- One half of a sleeve that carries a push button on a hand-held syringe. Empty barrels are pushed out by hand; the sleeve is kept.
- Datum: x from the barrel's axis, y along it from the button's centre. The halves meet in the plane through the axis.
- Barrel: 25.2 mm outside, smooth; should hold with about 30 N. The glue level should stay visible.
- Switch: 4.8 × 12 × 8 mm, centred at (17, 0). Its 6 mm button points to +x, ends at x 24.9 and moves 1.5 mm under 4 N.
- Socket: 6 × 12 × 8 mm, centred at (17.8, 29). A 5 mm nose ends at y 36.5, where a plug goes in. Two thin wires join it to the switch.
- Other half: 1.8 mm pilot holes, 5.2 mm deep, at (17, -13), (19, 18) and (-17, -1.5).
- Free length on the barrel: y -28 to 40.
- 4,000 a year.

The sleeve has to give a little as barrels go in and out, and show the glue. Translucent polypropylene does both.

The bore is 26 mm, loose on the barrel. Two lengthwise ribs in this half reach 0.12 mm into the barrel's outline, so the grip comes from the 1.4 mm wall springing. The ribs fade out over 8 mm at each end to guide the barrel. The 30 N is to be tested.

Switch and socket lie half in this part, in pockets 4.05 mm deep with 0.3 mm play in length and width. A channel between them takes the wires. The housing's edge is at x 21.5 by the button, which stands out 3.4 mm, more than its travel.

Three 2.4 mm holes take 2.2 × 8 mm screws. Their heads sit 3 mm from the joint, so 5 mm of screw enters the other half. Everything opens towards the joint or the outer face, so the injection mould needs no slide for the pockets.

The model, in build123d:

```python
"""Holder front. It lies below the joint, z = 0. The button's centre is at y = 51 here, so the brief's y is this y less 51."""

from build123d import *

BARREL_D = 25.2
BARREL_L = 115
SLEEVE, SLEEVE_BORE, SLEEVE_WALL, FIN_T, POCKET = (31.5, 87.5), 26, 1.4, 5.2, 4
GRIP_D, GRIP_ANGLES, GRIP_LEAD, GRIP_SQUEEZE = 4, (60, 120), 8, 0.12  # ribs by which the sleeve springs onto the barrel
HOLDER_SCREWS, HEAD_SEAT, HEAD_ROOM = [(17, 38), (19, 69), (-17, 49.5)], 3, 4.6
SWITCH_AT = (17, 51)
SWITCH_SIZE = (4.8, 12)
BUTTON_D = 6
JACK_AT = (17.8, 80)
JACK_SIZE = (6, 12)
WIRE_WAY = 15.5
CUT = Mode.SUBTRACT


def rod(d, z0, z1, mode=Mode.ADD):
    with Locations((0, 0, (z0 + z1) / 2)):
        Cylinder(d / 2, abs(z1 - z0), mode=mode)


def block(w, h, z0, z1, mode=Mode.ADD):
    with Locations((0, 0, (z0 + z1) / 2)):
        Box(w, h, abs(z1 - z0), mode=mode)


def outline(plane, *corners):
    with BuildSketch(plane) as sketch:
        Polygon(*corners, align=None)
    return sketch.sketch


def turned(*corners, mode=Mode.ADD):
    """A half section of (diameter, z) corners, revolved about Z."""
    revolve(outline(Plane.XZ, *[(d / 2, z) for d, z in corners]), Axis.Z, mode=mode)


def holder_outside():
    """Lies on the split, z = 0, with the barrel along Y."""
    start, end = SLEEVE
    with BuildPart() as outside:
        with Locations(Rot(X=-90)):
            rod(SLEEVE_BORE + 2 * SLEEVE_WALL, start, end)
        extrude(outline(Plane.XY, (-BARREL_D, start), (BARREL_D, start), (BARREL_D, end), (-BARREL_D, end)), BARREL_D, taper=1, mode=Mode.INTERSECT)
        with BuildSketch():  # switch and jack housings, and the lug opposite
            Polygon((0, 33), (21.5, 33), (21.5, 61), (18, 61.5), (18, 63.5), (23, 64), (23, end), (0, end), align=None)
            corners = vertices().filter_by_position(Axis.X, 20, 24).sort_by(Axis.Y)
            fillet(corners[0::2], 3.5)
            fillet(vertices().filter_by(lambda v: v.X > 20 and round(v.Y, 1) in (61, end)), 1.5)
            with Locations((HOLDER_SCREWS[2][0] / 2, HOLDER_SCREWS[2][1])):
                SlotCenterToCenter(-HOLDER_SCREWS[2][0], 8)
        extrude(amount=FIN_T, taper=1)
    return outside.part


def holder_bore():
    (start, end), nose = SLEEVE, GRIP_D - 1.4
    with BuildPart() as rib:
        turned((0, start), (nose, start), (GRIP_D, start + GRIP_LEAD), (GRIP_D, end - GRIP_LEAD), (nose, end), (0, end))
    with BuildPart() as bore:
        rod(SLEEVE_BORE, 0, BARREL_L)
        with Locations([Rot(Z=-angle) * Pos((BARREL_D + GRIP_D) / 2 - GRIP_SQUEEZE) for angle in GRIP_ANGLES]):
            add(rib.part, mode=CUT)
    return Rot(X=-90) * bore.part


def holder_half():
    root = BARREL_D / 2
    with BuildPart() as half:
        add(holder_outside())
        add(holder_bore(), mode=CUT)
        for at, (w, length) in ((SWITCH_AT, SWITCH_SIZE), (JACK_AT, JACK_SIZE)):
            with BuildSketch():
                with Locations(at):
                    Rectangle(w + 0.3, length + 0.3)
            extrude(amount=POCKET + 0.05, taper=1, mode=CUT)
            with Locations(at):  # window
                block(w - 1, length - 0.6, 0, FIN_T, CUT)
        with Locations((WIRE_WAY, (SWITCH_AT[1] + JACK_AT[1]) / 2)):
            block(2, JACK_AT[1] - SWITCH_AT[1] - 11, 0, 2.4, CUT)
        with Locations(Pos(SWITCH_AT) * Rot(Y=90)):
            rod(BUTTON_D + 0.6, 0, root, CUT)
        with Locations(Pos(JACK_AT) * Rot(X=-90)):
            rod(5.4, 0, root, CUT)
    return half.part


with BuildPart() as holder:
    add(holder_half().mirror(Plane.XY))
    with Locations(HOLDER_SCREWS):
        rod(2.4, -FIN_T, 0, CUT)
        rod(HEAD_ROOM, -FIN_T, -HEAD_SEAT, CUT)

result = holder.part
```
